An arch on a truck's control box carries its navigation scanner. Each of its two legs needs a foot that can be unscrewed for repair.

- Leg: square box section, 50 x 50 mm, wall 2 mm, welded upright on the foot's middle.
- Box roof: flat, with four M8 threads, 80 mm square, about the leg's axis. Button heads, 14 mm across, go in from above.
- Cables rise from the box into the leg through a round hole of 36 mm on the same axis.
- Load: about 7 kg of arch and equipment, centred some 350 mm up, jolted at 3 g and shared by two feet. The scanner must not wobble.
- Room on the roof: 106 mm square about the leg's axis; beside one leg a beacon's base begins 53 mm from it.
- Indoor use; 600 pieces a year.

The foot is a flat square plate, laser-cut from 6 mm S235 and welded under the leg. It has nothing to bend or machine.

The roof's threads set its size. With 9 mm holes on an 80 mm square, 104 mm of plate leaves 12 mm from each hole's middle to the edge. The screw heads begin 33 mm from the axis in both directions and the leg ends at 25 mm, so there is room for the weld and the key.

The jolt gives 7 x 9.81 x 3 x 0.35 = 72 N m, or 36 N m a foot. Over 80 mm that pulls a pair of screws with 450 N. Bent over the 15 mm between leg and screws, the plate sees about 11 MPa. The 6 mm are there for stiffness under the scanner and to stay flat in welding.

The 36 mm cable hole lies inside the leg's 46 mm, so the weld runs on whole steel. The corners are rounded by 8 mm.

The part in FreeCAD (millimetres):

```python
"""Arch foot."""

import FreeCAD as App
import Part
from FreeCAD import Vector

SIDES = (-1, 1)
CLEAR = {3: 3.4, 4: 4.5, 5: 5.5, 6: 6.6, 8: 9, 10: 11, 12: 13.5}
FOOT = 104
FOOT_T = 6
FOOT_HOLES = 80
FOOT_WAY = 36


def grid(a, b):
    return [(s * a / 2, t * b / 2) for s in SIDES for t in SIDES]


def boss(places, d, z0, z1):
    """A cylinder on the z axis of each place."""
    return [Part.makeCylinder(d / 2, z1 - z0, p + Vector(0, 0, z0)) for p in places]


def holes(places, d, deep=30, start=0):
    return boss(places, d, -deep, start)


t = FOOT_T
hole = CLEAR[8]

part = Part.makeBox(FOOT, FOOT, t, Vector(-FOOT / 2, -FOOT / 2, 0))
corners = [e for e in part.Edges if e.BoundBox.ZLength > t / 2]
part = part.makeFillet(8, corners)
part = part.cut(holes([Vector(x, y, t) for x, y in grid(FOOT_HOLES, FOOT_HOLES)], hole))
part = part.cut(holes([Vector(0, 0, t)], FOOT_WAY))

result = part
Part.show(result)
```
